- **Job:** a ladybird on the deck of a toy bird cage. It lights up to show that the toy is listening.
- **Deck:** 1.3 mm thick. Its opening is two overlapping circles, 16.8 mm across for the body and 8.2 mm for the head, with centres 7.2 mm apart. A bead 1.1 mm wide and 0.7 mm high rims it on top. The underside is free around the opening.
- **Lamp:** a 3 mm LED, 5.2 mm tall with its 3.8 x 1 mm flange. It comes from below, on the body's centre, with its leads pointing down.
- **Handling:** fingers reach it through the cage and will pick at it. It must not come out upward.
- **Surroundings:** indoors, dry.
- **Quantity:** 200,000 a year.

The whole body should glow, so it is its own lens: lightly dyed ABS, moulded with a 1.2 mm wall. A separate window would add a piece and a joint.

The back is a half ball of 8.3 mm radius and the head a smaller dome of 4 mm, which leaves 0.1 mm to the deck all round. A flange 1.5 mm wide and 1 mm thick lies under the deck. A finger pulling from above pulls the flange against the deck, and glue there holds it against a push.

Inside, a tube with a 3.2 mm bore hangs from the dome. The LED slides up it until its flange meets the tube's mouth, so the lamp needs no jig. It is loose in the bore by 0.2 mm, so glue holds it there. The seam between the wing cases is only 0.3 mm deep and leaves 0.9 mm of wall, or 0.8 mm at the upper edge of the lamp's bore. All of it draws in one line, so the mould needs no slides.

CAD program (build123d, mm):

```python
"""Ladybird."""

import math
from functools import cache
from build123d import *

DRAFT = 1
WALL = 1.3
PLAY = 0.2  # of the lamp in its bore
GLUE = 0.05  # added to the outer radius of the lamp's tube at its mouth
LAMP_D = 3
LAMP_FLANGE_H = 1
LADYBIRD_R = 8.3
LADYBIRD_HEAD_X = 7.2
LADYBIRD_HEAD_R = 4
LADYBIRD_WALL, LADYBIRD_FLANGE, LADYBIRD_SEAM = 1.2, 1.5, 0.9
LADYBIRD_LAMP_Z = 1.2  # above the deck
RIB_T = 1
LOW = (Align.CENTER, Align.CENTER, Align.MIN)


def lean(height, angle=DRAFT):
    return height * math.tan(math.radians(angle))


def level(z):
    return Plane.XY.offset(z)


LADYBIRD_DOMES = ((0, LADYBIRD_R, LADYBIRD_R), (-LADYBIRD_HEAD_X, LADYBIRD_HEAD_R, LADYBIRD_HEAD_R + 0.4))


def ladybird_outline(grow):
    with BuildSketch() as outline:
        for x, radius, _ in LADYBIRD_DOMES:
            with Locations((x, 0)):
                Circle(radius + grow)
    return outline.sketch


def ladybird_body(wall=0):
    """Back and head, domed from the underside of the flange. With wall, the room inside."""
    with BuildPart() as body:
        for x, radius, top in LADYBIRD_DOMES:
            with BuildSketch(Plane.XZ.shift_origin((x, 0, 0))):
                with BuildLine():
                    r, base = radius - wall, -WALL - RIB_T
                    Polyline((0, top - wall), (0, base), (r + lean(top - radius - base), base), (r, top - radius))
                    RadiusArc((r, top - radius), (0, top - wall), -r)
                make_face()
            revolve(axis=Axis((x, 0, 0), (0, 0, 1)))
    return body.part


@cache
def make_ladybird():
    with BuildPart() as ladybird:
        add(ladybird_body())
        # seam between the wing cases
        with BuildSketch(Plane.XZ):
            with Locations((1 - LADYBIRD_HEAD_X, 1)):
                Rectangle(2 * LADYBIRD_R, LADYBIRD_R, align=Align.MIN)
            Circle(LADYBIRD_R - 0.3, mode=Mode.SUBTRACT)
        extrude(amount=LADYBIRD_SEAM / 2, both=True, mode=Mode.SUBTRACT)
        # flange under the deck, and a socket for the lamp
        with BuildSketch(level(-WALL)):
            add(ladybird_outline(LADYBIRD_FLANGE))
        extrude(amount=-RIB_T)
        add(ladybird_body(LADYBIRD_WALL), mode=Mode.SUBTRACT)
        mouth = LADYBIRD_LAMP_Z + LAMP_FLANGE_H
        with Locations((0, 0, mouth)):
            Cone(LAMP_D / 2 + RIB_T + GLUE, LAMP_D / 2 + RIB_T + PLAY, LADYBIRD_R - mouth - 1, align=LOW)
            Cylinder((LAMP_D + PLAY) / 2, LADYBIRD_R - LADYBIRD_WALL - mouth - 0.1, align=LOW, mode=Mode.SUBTRACT)
    return ladybird.part


result = make_ladybird()
```
